- Job: closes the clean-out opening in an aluminium tray under a laser-welding table. The tray catches spatter and any beam that comes through the table's holes.
- Datum: centre of the opening, on the tray's underside.
- Opening: 170 x 120 mm.
- Four M5 nuts are fixed in the tray at ±100 and ±75 mm; they are reached from below.
- Load: loose spatter, and now and then a 1 kW beam that has passed its focus by about 50 mm.
- The operator takes it off from inside the cabinet, working overhead.
- Needed: 100 a year.

Hot spatter and a stray beam land on this cover, so it must reflect and spread heat, and must have no coating to burn. Bare 5052 sheet, 2.5 mm thick, does both and is light to hold overhead.

It is a flat plate of 230 x 180 mm, laser cut with nothing to bend. That laps the opening by 30 mm on every side, so dust has no straight way through and the screws stand 15 mm from the edge. The corners are rounded by 5 mm for the hands.

Four 5.5 mm holes on 200 x 150 mm match the nuts. How long the sheet stands a beam that dwells in one spot has to be tested.

The model, in build123d:

```python
"""Hatch cover. It comes off from inside the cabinet, and the tray is swept out through the opening.

z = 0 is the cover's lower face; its upper face, at z = 2.5, bears on the tray's underside, where the brief's datum lies.
"""

from build123d import *

CLEARANCE = {3: 3.4, 4: 4.5, 5: 5.5, 6: 6.6, 8: 9, 10: 11, 12: 13.5}
TRAY_T = 2.5
HATCH_COVER = (230, 180)
HATCH_SCREWS = (200, 150)


def plate(face, t):
    with BuildPart() as sheet:
        extrude(face, t)
    return sheet.part


with BuildSketch() as face:
    RectangleRounded(*HATCH_COVER, 5)
    with GridLocations(*HATCH_SCREWS, 2, 2):
        Circle(CLEARANCE[5] / 2, mode=Mode.SUBTRACT)

result = plate(face.sketch, TRAY_T)
```
